Across the top of a robotic mower runs a tubular hoop. On it lies this bar, which carries two satellite antennas well apart and the sensors between them. Datum: the bar's middle.

- Hoop: Ø35 tube under the bar, straight to 233 mm on each side, then bending down on a 95 mm radius.
- Antenna posts: Ø38, on top, 306 mm to each side.
- Antenna leads: each drops straight through the bar into the hoop at 262 mm, and its Ø15 plug must pass.
- Sensor plate: 216 mm wide, on top in the middle.
- Rear cover: two 4.8 mm tapping screws, 120 mm to each side at mid-height.
- Accessories: an M4 thread on top, 193 mm to each side.
- People will grab it: 300 N down at either end.
- Always out in the rain; the machine must pass a 1 m gate. 300 a year.

Flat on top for the posts and plate, flat at the back for the cover, and hollow for the plugs: that is a rectangular tube. I take stock 40 × 20 × 1.5 mm box tube in S235, which welds to the hoop, and saw it to 674 mm. The ends stand 12 mm beyond the antenna posts.

The 40 mm width keeps each 38 mm post within the bar's edges. Both walls are drilled 16 mm at the lead positions, so a 15 mm plug drops straight through.

Those holes are also the weakest place on the free ends. A 300 N pull there gives 300 × 75 = 22.5 N m on about 690 mm³, or 33 MPa, so a thicker wall would add only weight. A wall of 1.5 mm is thin for an M4 thread, so the accessory points are 6 mm holes for rivet nuts. The cover's screws cut their own thread in 3.8 mm holes. The sawn edges are broken by 0.25 mm for hands, and the bar is powder coated with the hoop.

The model, in build123d:

```python
"""Sensor bar."""

from build123d import *

EDGE_BREAK = 0.25  # on cut edges that a hand meets
BAR_L, BAR_W, BAR_H, BAR_WALL, LEAD_HOLE = 674, 40, 20, 1.5, 16  # a lead's hole passes its TNC plug
BAR_COVER_SPAN = 240
BAR_COVER_PILOT = 3.8
UP = Rot(0, 0, 0)
REAR = Rot(-90, 0, 0)
HANGING = (Align.CENTER, Align.CENTER, Align.MAX)


def grid(dx, dy, z=0.0):
    """Places at the corners of a rectangle, or at the ends of a line if a side is 0."""
    return [Pos(x, y, z) for y in sorted({-dy / 2, dy / 2}) for x in sorted({-dx / 2, dx / 2})]


def on(frames, *places):
    """Every place in every frame."""
    return [frame * place for frame in frames for place in places]


def drill(d, depth, *places):
    with Locations(*places or [UP]):
        Cylinder(d / 2, depth, align=HANGING, mode=Mode.SUBTRACT)


ANTENNA_LEAD_X = 262
BAR_WAYS = grid(2 * ANTENNA_LEAD_X, 0, BAR_H / 2)
BAR_MOUNTS = grid(386, 0, BAR_H / 2)
RIVET_NUT_D = 6
BAR_COVER_AT = Pos(0, BAR_W / 2, 0) * REAR  # on the bar's rear face, y down

with BuildPart() as bar:
    with BuildSketch(Plane.YZ):
        RectangleRounded(BAR_W, BAR_H, 2 * BAR_WALL)
        RectangleRounded(BAR_W - 2 * BAR_WALL, BAR_H - 2 * BAR_WALL, BAR_WALL, mode=Mode.SUBTRACT)
    extrude(amount=BAR_L / 2, both=True)
    ends = bar.faces().filter_by(Axis.X)
    chamfer(ends.edges(), EDGE_BREAK)
    drill(LEAD_HOLE, BAR_H, *BAR_WAYS)
    drill(RIVET_NUT_D, 5, *BAR_MOUNTS)
    drill(BAR_COVER_PILOT, 5, *on([BAR_COVER_AT], *grid(BAR_COVER_SPAN, 0)))

result = bar.part
```
